On top of a servo motor, this part encloses the joints between the motor's leads and its power connector, against dust and splashes. From the middle of its underside, with y toward the motor's front, the frame has M4 threads on a 55 x 38 rectangle under a thin gasket, and leads rise from an 18 mm hole at (0, 4). The connector faces rearward at y = -27, its axis 29.2 up: a 44.5 mm square flange, M3 screws on a 34.9 mm square whose tips reach y = -21, and a 34.9 mm body with solder cups reaching 15 mm inward. The leads need loops up to 25 mm across, and up to 70 mm of height is free. 3,000 a year; serrated 8 mm washers under the screw heads earth the box.

The connector sets the size. Its flange spans heights from 7 to 51.5 mm, so the box is 52.5 mm high and its rear pad 46.8 mm wide.

A380 die casting gives the closed shell, with 3 mm side walls, about 2 mm in front, and 1° draft outside; foot and connector face are milled. The rear wall is 4.5 mm thick for the M3 threads, round a 35.7 mm hole.

Inside, the room is 37 mm wide, and 41.2 mm just behind the connector. Without that bay the M3 tips, which reach 19 mm from the middle, would run into the side walls. The room reaches forward to y = 17, which leaves space for the leads' loops ahead of the solder cups. A 12 mm bevel takes off the unused upper front edge.

The foot is 64 x 48 x 3.5 mm. Flats of 8.2 mm are cut into the blend at its root, so that the washers lie level.

CAD program (build123d, mm):

```python
"""Terminal box."""

import math
from functools import cache
from types import SimpleNamespace
from build123d import *

DIE_DRAFT = 2
DIE_STOCK = 0.5
CLEAR = {2: 2.4, 3: 3.4, 4: 4.5, 5: 5.5, 8: 9}
TOOTHED_WASHER = {3: (3.2, 6, 0.4), 4: (4.3, 8, 0.5)}  # DIN 6798 A, pressed flat
GASKET_GAP = 0.8
FRAME_HALF = 108
BOX_H = 52.5
BOX_HALF = 21.5
BOX_FRONT = 19
BOX_REAR = 27
BOX_BEVEL = 12
BOX_PAD_HALF, BOX_PAD_L, BOX_PAD_BLEND, BOX_DRAFT = 23.4, 12, 3, 1
FOOT_W, FOOT_L, FOOT_T, FOOT_SCREWS, FOOT_BLEND = 64, 48, 3.5, (55, 38), 1.2
FOOT_SEAT_D = TOOTHED_WASHER[4][1] + 0.2  # flat for each washer, where the blend would run under it
BOX_WALL, BOX_REAR_WALL, BOX_BAY = 3, 4.5, 20.6
POWER_HEIGHT = 138  # of the power receptacle above the shaft
BOX_BASE = FRAME_HALF + GASKET_GAP
POWER = SimpleNamespace(
    flange=44.5, holes=34.9, t=3, thread=38.1, barrel=20, bore=33, rear_d=34.9, panel_hole=35.7,
    nut_d=44, nut=(8, 28), nut_knurl=(9, 19), ring=(29, 42), ring_knurl=(32, 40), tube_d=36, bend_r=24, exit=71, ribs=(38, 84, 142),
    tail=36.5, clamp_d=41, clamp_l=13, lug_r=18, saddle_w=10, sleeve_d=24, sleeve_bore=20, sleeve_l=51, screw_l=25, swing=0, turn=-36, flipped=False)
ON_BASE = (Align.CENTER, Align.CENTER, Align.MIN)


def lean(height, degrees):
    return height * math.tan(math.radians(degrees))


def square_of(width, length):
    return [(i * width / 2, j * length / 2) for i, j in ((1, 1), (-1, 1), (-1, -1), (1, -1))]


POWER.pins = [([(x, 0) for x in (-9.5, 0, 9.5)], 3.6, 6.3), ([(x, y) for y in (-8.5, 8.5) for x in (-7, 0, 7)], 2.4, 3.8)]


def on_face(points, z, down=False):
    """Places on a face square to z; down: the face looks toward -z."""
    return [Location((x, y, z), (180 * down, 0, 0)) for x, y in points]


def box_slope(inset):
    """The bevel on the box's upper front edge."""
    return Plane((0, BOX_FRONT - 1 - BOX_BEVEL, BOX_H), z_dir=(0, 1, 1)).offset(-inset)


@cache
def box_outside():
    """The die casting's skin, with stock under the foot and on the receptacle's face."""
    rear, spread = BOX_REAR + DIE_STOCK + lean(BOX_H, BOX_DRAFT), lean(FOOT_T + DIE_STOCK, BOX_DRAFT)
    with BuildPart() as body:
        with BuildSketch(Plane.XY.offset(-DIE_STOCK)) as plan:
            RectangleRounded(2 * (BOX_HALF + spread), 2 * (BOX_FRONT + spread), 3.5)
            Rectangle(2 * (BOX_HALF + spread), BOX_REAR - 4, align=(Align.CENTER, Align.MAX))
            with Locations((0, -rear)):
                RectangleRounded(2 * BOX_PAD_HALF, rear - BOX_REAR + BOX_PAD_L, 3.5, align=(Align.CENTER, Align.MIN))
            fillet([v for v in plan.vertices() if abs(abs(v.X) - BOX_HALF - spread) < 0.01 and v.Y < BOX_PAD_L - BOX_REAR], BOX_PAD_BLEND)
        extrude(amount=BOX_H + DIE_STOCK, taper=BOX_DRAFT)
        split(bisect_by=box_slope(0), keep=Keep.BOTTOM)
        fillet([e for e in body.edges() if e.bounding_box().min.Z > BOX_H / 2], 1.6)
    with BuildPart() as skin:
        with BuildSketch(Plane.XY.offset(-DIE_STOCK)):
            RectangleRounded(FOOT_W, FOOT_L, 4.5)
        extrude(amount=FOOT_T + DIE_STOCK, taper=DIE_DRAFT)
        add(body.part)
        fillet([e for e in skin.edges(Select.NEW) if e.bounding_box().min.Z > FOOT_T - 0.01], FOOT_BLEND)
        with Locations(*on_face(square_of(*FOOT_SCREWS), FOOT_T)):
            Cone(FOOT_SEAT_D / 2, FOOT_SEAT_D / 2 + lean(FOOT_BLEND, DIE_DRAFT), FOOT_BLEND, align=ON_BASE, mode=Mode.SUBTRACT)
    return skin.part


def box_hollow():
    with BuildSketch() as hollow:
        RectangleRounded(2 * (BOX_HALF - BOX_WALL), 2 * (BOX_FRONT - BOX_WALL) + 2, 2.5)
        with Locations((0, BOX_REAR_WALL - BOX_REAR)):
            RectangleRounded(2 * BOX_BAY, 6.5, 1.5, align=(Align.CENTER, Align.MIN))
    return hollow.sketch


@cache
def box_inside():
    with BuildPart() as room:
        extrude(Pos(0, 0, -DIE_STOCK) * box_hollow(), BOX_H - BOX_WALL + DIE_STOCK, taper=1.4)
        split(bisect_by=box_slope(BOX_WALL), keep=Keep.BOTTOM)
    return room.part


BOX_SOCKET = Location((0, -BOX_REAR, POWER_HEIGHT - BOX_BASE), (90, 0, 0))

with BuildPart() as box:
    add(box_outside())
    add(box_inside(), mode=Mode.SUBTRACT)
    split(bisect_by=Plane.XY)
    split(bisect_by=Plane(BOX_SOCKET), keep=Keep.BOTTOM)
    with Locations(*square_of(*FOOT_SCREWS)):
        Hole(CLEAR[4] / 2, FOOT_T + 1)
    with Locations(BOX_SOCKET):
        Hole(POWER.panel_hole / 2, BOX_REAR_WALL + 2)
        with Locations(*square_of(POWER.holes, POWER.holes)):
            Hole(3 / 2, BOX_REAR_WALL + 3)

result = box.part
```
